A rain cover for the floating mount of a drone's camera, which sways 2 mm on soft dampers. Datum: axis, z = 0 at the cover's seat, front = -y.
- Below: a deck of Ø101.2, top at z = 2, on a body of Ø105.8. Four 2.2 mm tapping screws come up through it on radius 43, at 70, 110, 250 and 290°.
- Mount: ears to radius 43.5 up to z = 25.6, ribs to radius 33 up to z = 28.1; a Ø37 neck rises through the cover past z = 34.
- Release button: 13 x 5.6, front face at y = -49.5, centre z = 22.1, on a 10 x 3 stem; a thumb pushes it back 2.5 mm.
- Satellite receiver: 20 x 20 x 8, at x = -37, top at z = 23.5; it needs open sky through the roof.
- Water that gets in must run out at the back.
- 300 a year.

The receiver rules out a metal roof. The button's recess opens forwards, while the receiver's frame and four screw pillars face down, so a mould would need slides. PA12 is sintered instead.

The shell is 2 mm thick and flush with the body at its foot. A raised plinth, 34 mm high, brings a front wall out to the button. The roof's underside stays 2 mm above the mount's ribs, and the neck passes through a Ø41 hole, again with 2 mm all round. Roof and hole thus stay clear while the mount sways up to 2 mm, and stop it if it swings further.

The button lies in a window 17.5 x 14 mm with a bevelled edge, which lets a thumb in. The wall behind has a 17 x 9 mm hole for the stem, and a small ledge serves as a thumb rest. The ledge is 3 mm high, which puts its top at z = 17, 2.3 mm under the button. A ledge of 3.5 mm would leave only 1.8 mm, and the button would strike it before the mount had swayed its 2 mm.

Rain can enter at neck and button. Three openings, 6 mm wide, at 50, 90 and 130° let it off the deck.

CAD program (build123d, mm):

```python
"""Adapter dome. A rain cover over the mount, which it doesn't touch."""

import math
from build123d import *

BODY_D = 106
WALL = 2
PILOT = {2.2: 1.8, 2.9: 2.4}  # for thread-forming screws in nylon
ADAPTER_H = 34
ADAPTER_CURVE = [(52.9, 0), (52.5, 8), (51.6, 17), (50, 25), (47.5, 30), (43, 32.3)]
PLINTH_X, PLINTH_Y, PLINTH_FRONT, PLINTH_SIDE, PLINTH_CORNER, PLINTH_EDGE = 32.5, 48.6, 22.5, 36, 6, 2
LATCH_WINDOW_W, LATCH_WINDOW_H, LATCH_WINDOW_Z, BUTTON_W, BUTTON_H, BUTTON_Y = 17.5, 14, 21, 13, 5, -49.5
WINDOW_BEVEL = 1
WINDOW_LEAN = 13
LATCH_Z = 20.6
LATCH_T = 3
SWAY = 2
DECK_T = 2
DECK_SCREW_R = 43
DECK_SCREW_ANGLES = (70, 110, 250, 290)
SCUPPER_W, SCUPPER_H, SCUPPER_ANGLES = 6, 4.5, (50, 90, 130)  # drain the deck at the back
RECEIVER_SIZE, RECEIVER_X, RECEIVER_TOP = (20, 20, 8), -37, 23.5  # under the nylon roof, with the sky above it and the battery's current far below
CLAMP_D = 37


def polar(r, angle):
    return (r * math.cos(math.radians(angle)), r * math.sin(math.radians(angle)))


def ring_of(r, angles):
    return [polar(r, a) for a in angles]


def broken(steps):
    """(diameter, z) steps of a turned face; a third number chamfers that corner, a leading or trailing one against the end face."""
    out = []
    for k, (d, z, *edge) in enumerate(steps):
        if not edge:
            out.append((d, z))
            continue
        size = edge[0]
        for way in (-1, 1):
            if 0 <= k + way < len(steps):
                to_d, to_z = steps[k + way][:2]
                run = math.hypot((to_d - d) / 2, to_z - z)
                out.append((d + (to_d - d) * abs(size) / run, z + (to_z - z) * abs(size) / run))
            else:
                out.append((d - 2 * size, z))
    return out


def turned(outside, inside=None):
    """Half section of a turned piece from its outside and its bore, both listed upward. In a bore, end chamfers are negative."""
    inside = inside or [(0, outside[0][1]), (0, outside[-1][1])]
    with BuildSketch(Plane.XZ) as section:
        Polygon(*[(d / 2, z) for d, z in broken(outside) + broken(inside)[::-1]], align=None)
    return section.sketch


def inset(curve, by):
    """A curve of (r, z) moved to its left."""
    out = []
    for k, (r, z) in enumerate(curve):
        a, b = curve[max(k - 1, 0)], curve[min(k + 1, len(curve) - 1)]
        run = math.dist(a, b)
        out.append((r - by * (b[1] - a[1]) / run, z + by * (b[0] - a[0]) / run))
    return out


def lining(curve, wall):
    """The inside of a shell: level with the outside at its rim, and upright under it at its mouth."""
    inner = inset(curve, wall)
    for k in (0, -1):
        rim = curve[k][0] == max(r for r, _ in curve)
        inner[k] = (curve[k][0] - wall, curve[k][1]) if rim else (curve[k][0], curve[k][1] + math.copysign(wall * 1.1, inner[k][1] - curve[k][1]))
    return inner


def filled_section(curve):
    """All that lies between a curve and the axis."""
    with BuildSketch(Plane.XZ) as section:
        with BuildLine():
            Spline(*curve)
            Polyline(curve[-1], (0, curve[-1][1]), (0, curve[0][1]), curve[0])
        make_face()
    return section.sketch


def discs(plane, points, d):
    with BuildSketch(plane) as circles:
        with Locations(*points):
            Circle(d / 2)
    return circles.sketch


def level(z):
    return Plane.XY.offset(z)


UP = (Align.CENTER, Align.CENTER, Align.MIN)
DOWN = (Align.CENTER, Align.CENTER, Align.MAX)
CUT = Mode.SUBTRACT
DECK_SCREWS = ring_of(DECK_SCREW_R, DECK_SCREW_ANGLES)


def plinth_plan(z, by=0):
    quarter = [(PLINTH_X - by, PLINTH_SIDE - by / 2), (PLINTH_FRONT - by / 2, PLINTH_Y - by)]
    half = quarter + [(-x, y) for x, y in quarter[::-1]]
    with BuildSketch(level(z)) as plan:
        Polygon(*half, *[(-x, -y) for x, y in half], align=None)
        fillet(plan.vertices(), PLINTH_CORNER - by)
    return plan.sketch


WELL_BACK = -PLINTH_Y + 7  # back of the button's recess


def button_well():
    with BuildPart() as well:
        with Locations((0, WELL_BACK + WALL, LATCH_WINDOW_Z - LATCH_WINDOW_H / 2 - WALL)):
            Box(LATCH_WINDOW_W + 2 * WALL, 15, ADAPTER_H, align=(Align.CENTER, Align.MAX, Align.MIN))
        revolve(filled_section(lining(ADAPTER_CURVE, WALL / 2)), Axis.Z, mode=Mode.INTERSECT)
    return well.part


def receiver_seat():
    """A frame that holds the satellite receiver by its rim."""
    side = RECEIVER_SIZE[0]
    with BuildPart() as seat:
        with Locations((RECEIVER_X, 0, RECEIVER_TOP)):
            Box(side + 2 * WALL + 1, side + 2 * WALL, 2 * WALL)
            Box(side + 0.6, side + 0.6, WALL, align=DOWN, mode=CUT)
            Box(side - 3, side - 3, 2 * WALL, mode=CUT)
        revolve(filled_section(lining(ADAPTER_CURVE, WALL / 2)), Axis.Z, mode=Mode.INTERSECT)
    return seat.part


with BuildPart() as dome:
    extrude(plinth_plan(1), ADAPTER_H - 1)
    fillet(dome.edges().group_by(Axis.Z)[-1], PLINTH_EDGE)
    revolve(turned([(2 * ADAPTER_CURVE[0][0] - 1.2, 0), (2 * ADAPTER_CURVE[0][0], ADAPTER_H)]), Axis.Z, mode=Mode.INTERSECT)
    revolve(filled_section(ADAPTER_CURVE), Axis.Z)
    revolve(filled_section(lining(ADAPTER_CURVE, WALL)), Axis.Z, mode=CUT)
    add(button_well())
    add(receiver_seat())
    with BuildSketch(Plane.XZ.offset(-WELL_BACK)):
        with Locations((0, LATCH_WINDOW_Z)):
            RectangleRounded(LATCH_WINDOW_W, LATCH_WINDOW_H, 2.5)
    extrude(amount=12, mode=CUT)
    with BuildSketch(Plane((0, BUTTON_Y, LATCH_WINDOW_Z), x_dir=(1, 0, 0), z_dir=(0, *polar(1, 180 - WINDOW_LEAN))).offset(-WINDOW_BEVEL)):
        RectangleRounded(LATCH_WINDOW_W - 1, LATCH_WINDOW_H - 1, 2)
    extrude(amount=5, taper=-35, mode=CUT)
    with Locations((0, WELL_BACK, LATCH_WINDOW_Z - LATCH_WINDOW_H / 2)):
        Box(BUTTON_W - 2, 6.5, 3, align=(Align.CENTER, Align.MAX, Align.MIN))  # thumb rest, more than SWAY under the button
    with Locations((0, WELL_BACK, LATCH_Z + LATCH_T / 2)):
        Box(BUTTON_W + 2 * SWAY, WALL, BUTTON_H + 2 * SWAY, align=(Align.CENTER, Align.MIN, Align.CENTER), mode=CUT)
    Cylinder(CLAMP_D / 2 + SWAY, ADAPTER_H, align=UP, mode=CUT)
    with Locations(*[Rot(0, 0, a) * Pos(BODY_D / 2, 0) for a in SCUPPER_ANGLES]):
        Box(4 * WALL, SCUPPER_W, SCUPPER_H, align=UP, mode=CUT)
    extrude(discs(level(DECK_T), DECK_SCREWS, 6), ADAPTER_CURVE[-1][1] - 1 - DECK_T)
    extrude(discs(level(DECK_T), DECK_SCREWS, PILOT[2.2]), 6, mode=CUT)

result = dome.part
```
